A loaded undercounter freezer of about 150 kg stands on four of these and slides on them into its bench bay. Each sits under the web of a steel base rail, 32 mm above the ground, at a 4 mm hole; the rail's side flange runs 11 mm from the hole's axis, hangs 20 mm below the web and joins it with a 2 mm inside radius. On an uneven floor two of them may carry everything, 150 × 9.81 / 2 = 740 N each, in the wet of floor cleaning; with 2,000 freezers a year, 8,000 are needed.

Carrying 740 N while sliding on a wet floor suits glass-filled nylon, PA6-GF30, and at 8,000 a year it is injection-moulded.

The block is 32 mm high and 17.6 × 44 mm at the top. Half its width is 8.8 mm, which just keeps its edge off the rail's bend radius. Its length runs along the flange, so it can turn only a few degrees on its single screw before the flange stops it. A 3 mm radius round the sole helps it over joints in the floor.

A solid block would sink and warp, so two pockets from above leave walls of about 2 mm and a 2.5 mm sole. The load presses on roughly 250 mm² of wall: 740 / 250 = 3 MPa.

A central boss takes a 3.5 mm tapping screw in a 2.8 mm hole, 13 mm deep. A second core from below hollows the rest of the boss, so it is no thicker than it needs to be. The outside tapers 1° for release.

The model, in build123d:

```python
"""Skid."""

from math import radians, tan
from build123d import *

FLOOR_Z = 34
RAIL_T = 2
DRAFT = 0.6
PILOT = 2.7
X, Y, Z = Vector(1, 0, 0), Vector(0, 1, 0), Vector(0, 0, 1)
CUT = Mode.SUBTRACT
SIDES = (-1, 1)


def span(half, middle=0):
    return middle - half, middle + half


def facing(at, way):
    """A place whose z axis points the given way."""
    return Plane(at, x_dir=Y if abs(way.X) > 0.5 else X, z_dir=way).location


def block(x, y, z, along="z", r=0, taper=0, mode=Mode.ADD):
    """A rectangle, extruded from the first limit of one axis to the second."""
    k = "xyz".index(along)
    (start, end), u, v = ((x, y, z) * 2)[k:k + 3]
    n, a, b = ((X, Y, Z) * 2)[k:k + 3]
    plane = Plane(n * start + a * sum(u) / 2 + b * sum(v) / 2, x_dir=a, z_dir=n * (end - start))
    with BuildPart() as pad:
        with BuildSketch(plane):
            size = abs(u[1] - u[0]), abs(v[1] - v[0])
            RectangleRounded(*size, r) if r else Rectangle(*size)
        extrude(amount=abs(end - start))
        if taper:
            draft(pad.faces().filter_by(plane, reverse=True), plane, taper)
    add(pad.part, mode=mode)


def rods(places, way, d, length, taper=0, mode=Mode.ADD):
    seat = (Align.CENTER, Align.CENTER, Align.MIN)
    with Locations([facing(at, way) for at in places]):
        if taper:
            Cone(d / 2, d / 2 - length * tan(radians(taper)), length, align=seat, mode=mode)
        else:
            Cylinder(d / 2, length, align=seat, mode=mode)


def holes(places, way, d, length, taper=0):
    rods(places, way, d, length, taper, CUT)


top = FLOOR_Z - RAIL_T
with BuildPart() as skid:
    block(span(8.8), span(22), (top, 0), r=4, taper=1)
    fillet(skid.faces().sort_by(Axis.Z)[0].edges(), 3)
    for s in SIDES:
        block(span(6.6), (s, s * 19.8), (top, 2.5), r=1.5, taper=DRAFT, mode=CUT)
    rods([(0, 0, 2)], Z, 7.4, top - 2, DRAFT)
    holes([(0, 0, top)], -Z, PILOT + 0.1, 13, DRAFT)
    holes([(0, 0, 0)], Z, 4.4, top - 15, DRAFT)

result = skid.part
```
